- Carries the parts of a three-pole 400 A, 480 V transfer switch on an earthed panel. Datum: panel z = 0, middle pole x = 0, contact shaft y = 0.
- Panel: four M10 bolts at x −160 and 111, y ±147.5.
- Poles at x 0 and ±57.15. Six copper bars, 28 × 6, lie in front: y ±52 to ±163, underside at z 54. Three load bars lie against the back at z 32.
- Earthed drive frame and shaft bracket seat at z 57. The six bars and the drive must come off from the front.
- At each pole a 40 mm wide shoe (y 24 to 42) and moving braids pass through.
- The front also carries six arc chutes (twelve 4.2 mm screws), a control block (two 4.2 mm screws from behind) and a 4 mm extension plate for auxiliary contacts (two 4.8 mm screws). The plate lies at x −147.5 to −78.5, y −251 to −135.5, with its top at z 57.
- Three load lugs, 35 wide, lie 28.6 to the right of the poles: y 160.5 to 223.5, z 14 to 49.
- A fault pushes each lug's mouth toward the panel with an estimated 2 kN, to be tested.
- Live metal stays 12.7 mm from the panel.
- Indoors, beside warm bars; 3,000 a year.

Live bars, an earthed drive and the panel all meet here, so the base must insulate and stay stiff when warm. I chose BMC, a glass-filled thermoset, compression moulded.

The deck is 9 mm thick. A 6 mm rim and 5 mm ribs reach 16 mm below it. Four legs, about 22 mm across, hold the rim 32 mm off the panel, which leaves the lowest live metal, the load lugs, 14 mm clear.

The leg at x 111, y 147.5 has a flat toward the load bar beside it, at x 100.3 under the rim and with 1° of draft. A fully round leg would stand 0.05 mm from the bar, less than moulding and bar can vary. The flat gives nearly 0.6 mm of room and leaves over 4 mm of wall round the bolt's hole.

Channels 3 mm deep and 28.4 mm wide keep the 28 mm bars from turning. Holes through the deck take steel inserts from below, so that these bars and the drive are screwed on from the front. Windows of 46 × 86 mm pass the shoes and braids.

At the far end each load lug has its own bay. Its mouth rests on a 14 mm high sill that stands on the panel, so the 2 kN goes into the panel and doesn't bend the load bar.

Walls have 1° of draft; where the mould halves shut on each other in the bays, the slope is 3.5°.

CAD program (build123d, mm):

```python
"""Base."""

from math import radians, tan
from build123d import *

DRAFT, RIB_DRAFT, CORE_R = 1, 0.6, 1
SHUT_DRAFT = 3.5  # of the edges of side openings, where the halves of a mould shut on each other
PLAY = 0.2
CLEAR = {3: 3.4, 4: 4.5, 5: 5.5, 6: 6.6, 8: 8.4}
PILOT = {3.5: 2.8, 4.2: 3.3, 4.8: 3.8, 6.3: 5}  # for thread-cutting screws
PITCH = 57.15
POLES = (-PITCH, 0, PITCH)
BASE_X, BASE_L, BASE_R = (-173, 124), 322, 13
BASE_TOP, BAR_Z, DECK_Z, RIM_Z = 57, 54, 48, 32
RIM, RIB = 6, 5
ROOT_R, POCKET_R = RIB / 2, RIM / 2  # where rim, ribs and bosses meet the deck, and one another
RIM_FLUTE = 8.5  # room for a screw under the extension plate, and for its driver
RIBS_X, RIBS_Y = [k * PITCH for k in (-1.5, -0.5, 0.5, 1.5)], (-48, 48)
LEG_D, MOUNT_HOLE, MOUNT_MOUTH = 23, 10.5, 14
LEGS = [(x, y) for x in (-160, 111) for y in (-147.5, 147.5)]
LEG_FLAT = 100.3  # where the last leg's flat toward the load bar starts, under the rim
CORNER_PAD = (23.5, 27, 6)
CORED_HOLES, CORED_D, CORED_BOSS = [(x + 33.5, -148.5) for x in POLES], 11.5, 21
WIRE_HOLES = {"coil": (-148, 122, 10), "upper": (-151, -24, 20), "lower": (-143, -120, 26)}
CORED_FACE, BARRIER_GROOVE = (22, 1), (1.5, 1.5)  # width and depth of each
PIN_MARKS, MARK_DEPTH = [(-166, 127, 7), (-110, 127, 14), (-85, 127, 7), (116, 127, 7)], 0.2  # of the ejectors
BARRIER_SOCKET, BARRIER_SOCKET_Y = (6, 7, 3), 119  # beside each pole
SPARE_HOLES, SPARE_D = [(-164, 79), (-153, 17.5), (-164, -12)], 5
POST_AT = (107.5, -108)
POST_D = 8
BOSS_D = 15
BAR_INSERT, YOKE_INSERT = ((5, 8, 11, 6, length) for length in (BAR_Z - DECK_Z, BASE_TOP - DECK_Z))
FRAME_INSERT, LUG_SLEEVE = (6, 10, 14, 2, BASE_TOP - DECK_Z), (8, 14, 20, 2, BAR_Z - DECK_Z)
BAR_W, BAR_T = 28, 6
BAR_Y, BAR_SCREWS = (52, 163), (80, 101)
LUG = (35, 37, 45)
LUG_Y = BAR_Y[1] - LUG[1] / 2
LUG_WELL = (23, 28)  # inside and outside of the wall that parts a lug's sleeve from the load bars
LUG_MOUTH = 26
LOAD_SHIFT = PITCH / 2
LOAD_JOG = 36
LOAD_SPAN = 51
LOAD_SCREWS = [(0, -LOAD_SPAN), (LOAD_SPAN - LOAD_JOG, LOAD_SPAN), (LOAD_SHIFT, 85), (LOAD_SHIFT, 146)]
LOAD_LUG_Y, LOAD_TANG, LOAD_BARREL = 174, (27, 12), (36, 23)  # the bolt's place; length and thickness; length and height over the tang
LOAD_LUG_SCREW_Y = 33.5
LOAD_Z = RIM_Z - BAR_T
BAYS_X, BAY_W, BAY_Y = [x + LOAD_SHIFT for x in POLES], 50, (BASE_L / 2, 224)
SILL_Y, SILL_Z, SILL_LIP, BAY_ROOF = 211, LOAD_Z - LOAD_TANG[1], 4, LOAD_Z + LOAD_BARREL[1] + PLAY
BAY_BOLT_HOLE, SHUT_OFF = 22, 1  # room for a socket; the sill ends this far from where the mould's halves meet
BRAID_WINDOW = (46, 86, 3)  # width, length, corner
EAR_X = 22.5
EAR_Y = 100
BRACKET_BOLTS = [(-123, -10), (-130.5, 58)]
BRACKET_DOWELS, BRACKET_DOWEL = [(-123, 34), (-119, 60)], (5, 10)  # of the dowels in the drive frame, whose ends the base must clear: places; diameter and length
EARTH_AT = (-156, 107)
STRAP_AT = (-131, 139)
END_BOLTS = [(107, -13), (107, 13)]
YOKE_BOLTS = [(-95, 59), (-98, 138)]
CONTROL_X, CONTROL = -129, (-81, 128)
CONTROL_PITCH = 12.7
CONTROL_SCREWS = [(CONTROL_X + k * CONTROL_PITCH, CONTROL[0]) for k in (-1, 1)]
EXTENSION_X, EXTENSION_Y, EXTENSION_T = (-147.5, -78.5), (-251, -135.5), 4
EXTENSION_SCREWS = [(-123.5, -146), (-88, -146)]
AUX_X, AUX = -113, (-185, 102)
AUX_SCREW_Y = 23
CUT = Mode.SUBTRACT


def level(z):
    return Plane.XY.offset(z)


def side(x):
    """Sketch in (y, z); it extrudes toward +x."""
    return Plane.YZ.offset(x)


def middle(pair):
    return sum(pair) / 2


def span(pair):
    return pair[1] - pair[0]


def profile(points, radius=0, mode=Mode.ADD):
    """Sketch a polygon with round corners; a point's third number is its own radius."""
    with BuildSketch(mode=Mode.PRIVATE) as sketch:
        Polygon(*(p[:2] for p in points), align=None)
        for point in points:
            if corner := point[2] if len(point) > 2 else radius:
                fillet(sketch.vertices().sort_by_distance((*point[:2], 0))[0], corner)
    add(sketch.sketch, mode=mode)


def field(xs, ys, mode=Mode.ADD):
    """Sketch a rectangle between two pairs of limits."""
    with Locations((middle(xs), middle(ys))):
        Rectangle(abs(span(xs)), abs(span(ys)), mode=mode)


def circles(points, diameter, mode=Mode.ADD):
    with Locations(*points):
        Circle(diameter / 2, mode=mode)


def drafted_prism(face, length, angle):
    way = face.normal_at() * length
    prism = Solid.extrude(face, way)
    walls = [wall for wall in prism.faces() if abs(wall.normal_at().dot(way)) < 1e-6]
    return prism.draft(walls, Plane(face.center(), z_dir=way), angle)


def drafted(piece, length, angle, mode=Mode.ADD):
    """Extrude the piece's last sketch with its walls leaning in."""
    add([drafted_prism(face, length, angle) for face in piece.pending_faces], mode=mode)
    piece.pending_faces, piece.pending_face_planes = [], []


def rounds(plane, points, diameter, length, mode=Mode.ADD, taper=0, both=False):
    """Bosses, or with CUT holes, from a plane."""
    with BuildSketch(plane, mode=Mode.PRIVATE) as sketch:
        circles(points, diameter)
    if taper:
        add([drafted_prism(face, length, taper) for face in sketch.sketch.faces()], mode=mode)
    else:
        extrude(sketch.sketch, length, both=both, mode=mode)


def countersunk(plane, points, mouth):
    """A lead-in of 90 degrees to holes in the plane's back."""
    rounds(plane, points, mouth, -mouth / 4, CUT, 45)


def bay_mouths():
    """The room over each sill, with the channel in which its lug lies. Its back leans from the sill to the roof."""
    roof_end, end = SILL_Y - (BASE_TOP - SILL_Z) * tan(radians(SHUT_DRAFT)), BAY_Y[1] + RIM
    lip = SILL_Z + SILL_LIP
    at_parting = BAY_W + 2 * (RIM_Z - lip) * tan(radians(SHUT_DRAFT))
    with BuildPart() as mouths:
        for width, floor, top, draft in ((LUG[0] + 2 * PLAY, SILL_Z, lip, SHUT_DRAFT), (BAY_W, lip, RIM_Z, SHUT_DRAFT), (at_parting, RIM_Z, BASE_TOP, DRAFT)):
            with BuildSketch(level(floor)):
                for x in BAYS_X:
                    field((x - width / 2, x + width / 2), (roof_end, end))
            drafted(mouths, top - floor, -draft)
        lips = mouths.edges().filter_by(Axis.Y).group_by(Axis.Z)[1]
        fillet(lips.group_by(lambda edge: min(abs(edge.center().X - x) for x in BAYS_X))[-1], ROOT_R)
        with BuildSketch(side(0)):
            profile([(BAY_Y[0], SILL_Z), (SILL_Y, SILL_Z), (roof_end, BASE_TOP), (BAY_Y[0], BASE_TOP)])
        extrude(amount=BASE_X[1], both=True, mode=CUT)
    return mouths.part


def lug_bays():
    """The base's far end: three bays, open below as far as their sills and open above from there on."""
    walls, mouths = (BAYS_X[0] - PITCH + BAY_W / 2, BAYS_X[-1] + PITCH - BAY_W / 2), bay_mouths()
    with BuildPart(mode=Mode.PRIVATE) as rooms:
        with BuildSketch():
            for x in BAYS_X:
                field((x - BAY_W / 2, x + BAY_W / 2), (BAY_Y[0], SILL_Y + SHUT_OFF))
        drafted(rooms, BAY_ROOF, DRAFT)
        fillet(rooms.edges().filter_by_position(Axis.Z, SILL_Z, BASE_TOP).filter_by_position(Axis.Y, BAY_Y[0], middle(BAY_Y)), ROOT_R)
    with BuildPart() as bays:
        for start, end in ((BAY_Y[0] - RIM / 2, BASE_TOP), (BAY_Y[0] + SHUT_OFF, 0)):
            with BuildSketch(level(RIM_Z)):
                field(walls, (start, BAY_Y[1]))
            drafted(bays, end - RIM_Z, DRAFT)
        add(rooms.part, mode=CUT)
        add(mouths, mode=CUT)
        for y, diameter in ((LOAD_LUG_Y, BAY_BOLT_HOLE), (LOAD_LUG_Y + LOAD_LUG_SCREW_Y, LUG_MOUTH)):
            rounds(level(BASE_TOP), [(x, y) for x in BAYS_X], diameter, BAY_ROOF - BASE_TOP, CUT, DRAFT)
        rounds(level(BAY_ROOF), [(x, LOAD_LUG_Y) for x in BAYS_X], BAY_BOLT_HOLE, -ROOT_R, CUT, -DRAFT)
    return bays.part


def base_pockets(bosses):
    """The rooms under the deck between rim, ribs and bosses, with all their corners round. bosses: places and diameter of each kind."""
    centre, under = (middle(BASE_X), 0), DECK_Z - RIM_Z
    inset = RIM + under * tan(radians(DRAFT)) + POCKET_R
    with BuildPart(mode=Mode.PRIVATE) as pockets:
        with BuildSketch(level(DECK_Z)):
            with Locations(centre):
                Rectangle(span(BASE_X) - 2 * inset, BASE_L - 2 * inset)
            with Locations(*((x, 0) for x in RIBS_X)):
                Rectangle(RIB + 2 * POCKET_R, BASE_L, mode=CUT)
            with Locations(*((centre[0], y) for y in RIBS_Y)):
                Rectangle(span(BASE_X), RIB + 2 * POCKET_R, mode=CUT)
            for points, diameter in bosses:
                circles(points, diameter + 2 * POCKET_R, CUT)
            offset(amount=POCKET_R)
        drafted(pockets, -under, -DRAFT)
        fillet(pockets.edges().group_by(Axis.Z)[-1], ROOT_R)
    return pockets.part


centre, under, bays = (middle(BASE_X), 0), DECK_Z - RIM_Z, lug_bays()
bar_screws = [(x, way * y) for x in POLES for y in BAR_SCREWS for way in (-1, 1)]
lugs = [(x, way * LUG_Y) for x in POLES for way in (-1, 1)]
load_screws = [(x + dx, y) for x in POLES for dx, y in LOAD_SCREWS]
pockets = base_pockets((([*load_screws, *EXTENSION_SCREWS, POST_AT], BOSS_D), (CORED_HOLES, CORED_BOSS), (lugs, LUG_WELL[1]), (LEGS, LEG_D)))
with BuildPart() as base:
    with BuildSketch(level(RIM_Z)), Locations(centre):
        RectangleRounded(span(BASE_X), BASE_L, BASE_R)
    drafted(base, BASE_TOP - RIM_Z, DRAFT)
    # Wells for the lugs' sleeves, legs and bays
    rounds(level(RIM_Z), lugs, LUG_WELL[0], under, CUT, DRAFT)
    fillet(base.edges(Select.LAST).group_by(Axis.Z)[-1], CORE_R)
    rounds(level(RIM_Z), LEGS, LEG_D - 2 * under * tan(radians(DRAFT)), -RIM_Z, taper=DRAFT)
    add(bays)
    # Sunk corners, the extension plate's seat and the channels of the fixed bars
    with BuildSketch(level(BASE_TOP)), Locations(centre), GridLocations(span(BASE_X), BASE_L - CORNER_PAD[1], 2, 2):
        Rectangle(2 * CORNER_PAD[0], CORNER_PAD[1])
    drafted(base, -CORNER_PAD[2], DRAFT, CUT)
    with BuildSketch(level(BASE_TOP)):
        field((BASE_X[0], EXTENSION_X[1] + PLAY), (EXTENSION_Y[0], EXTENSION_Y[1] + PLAY))
    drafted(base, -EXTENSION_T, DRAFT, CUT)
    rounds(level(BASE_TOP), [(AUX_X, AUX[0] + AUX_SCREW_Y)], RIM_FLUTE, RIM_Z - BASE_TOP, CUT, DRAFT)
    with BuildSketch(level(BASE_TOP)), GridLocations(PITCH, sum(BAR_Y), len(POLES), 2):
        Rectangle(BAR_W + 2 * PLAY, span(BAR_Y) + 2 * PLAY)
    drafted(base, BAR_Z - BASE_TOP, DRAFT, CUT)
    # Windows for the braids and the wires
    with BuildSketch(level(BASE_TOP)):
        with GridLocations(PITCH, 0, len(POLES), 1):
            RectangleRounded(*BRAID_WINDOW)
        for x, y, diameter in WIRE_HOLES.values():
            circles([(x, y)], diameter)
    drafted(base, DECK_Z - BASE_TOP, DRAFT, CUT)
    rounds(level(BASE_TOP), CORED_HOLES, CORED_D, RIM_Z - BASE_TOP, CUT, DRAFT)
    rounds(level(BASE_TOP), CORED_HOLES, CORED_FACE[0], -CORED_FACE[1], CUT, DRAFT)
    # Sockets between the poles, a groove beside the last one, and the ejectors' marks
    with BuildSketch(level(BASE_TOP)), GridLocations(PITCH, 2 * BARRIER_SOCKET_Y, len(POLES) + 1, 2):
        RectangleRounded(*BARRIER_SOCKET[:2], CORE_R)
    drafted(base, -BARRIER_SOCKET[2], DRAFT, CUT)
    with BuildSketch(level(BASE_TOP)), Locations((CORED_HOLES[-1][0], 0)):
        Rectangle(BARRIER_GROOVE[0], -2 * CORED_HOLES[-1][1])
    drafted(base, -BARRIER_GROOVE[1], DRAFT, CUT)
    for x, y, diameter in PIN_MARKS:
        rounds(level(BASE_TOP), [(x, -y), (x, y)], diameter, -MARK_DEPTH, CUT)
    # Mounting holes for M10 or 3/8 in bolts, wider toward the panel
    seat = BASE_TOP - CORNER_PAD[2]
    rounds(level(0), LEGS, MOUNT_HOLE + 2 * seat * tan(radians(RIB_DRAFT)), seat, CUT, RIB_DRAFT)
    countersunk(level(seat), LEGS, MOUNT_MOUTH)
    # Seats of the inserts, and screw holes; the roots of the ribs give way to both
    for points, (_, seat, flange, *_) in ((lugs, LUG_SLEEVE), (bar_screws, BAR_INSERT), ([*YOKE_BOLTS, EARTH_AT], YOKE_INSERT), ([*BRACKET_BOLTS, *END_BOLTS, STRAP_AT], FRAME_INSERT)):
        rounds(level(BASE_TOP), points, seat, DECK_Z - BASE_TOP, CUT)
        rounds(level(DECK_Z), points, flange + 2 * PLAY, -ROOT_R, CUT, -DRAFT)
    for points, diameter in (
        ([(x + dx, way * EAR_Y) for x in POLES for dx in (-EAR_X, EAR_X) for way in (-1, 1)], PILOT[4.2]),
        (CONTROL_SCREWS, CLEAR[4]),
        (SPARE_HOLES, SPARE_D),
        (BRACKET_DOWELS, CLEAR[BRACKET_DOWEL[0]]),
    ):
        rounds(level(BASE_TOP), points, diameter + PLAY, DECK_Z - BASE_TOP, CUT, RIB_DRAFT)
        rounds(level(DECK_Z), points, diameter + PLAY, -ROOT_R, CUT, -DRAFT)
    rounds(level(BASE_TOP), EXTENSION_SCREWS, PILOT[4.8] + PLAY, RIM_Z - BASE_TOP, CUT, RIB_DRAFT)
    rounds(level(BASE_TOP), [POST_AT], POST_D, RIM_Z - BASE_TOP, CUT)
    rounds(level(RIM_Z), load_screws, PILOT[6.3] + PLAY, under, CUT, RIB_DRAFT)
    # Pockets leave the rim, ribs and bosses under the deck
    add(pockets, mode=CUT)
    # A flat keeps the last leg off the load bar beside it
    x, y = LEGS[-1]
    with BuildSketch(level(RIM_Z)):
        field((x - LEG_D / 2, LEG_FLAT), (y - LEG_D / 4, y + LEG_D / 4))
    drafted(base, -RIM_Z, -DRAFT, CUT)

result = base.part
```
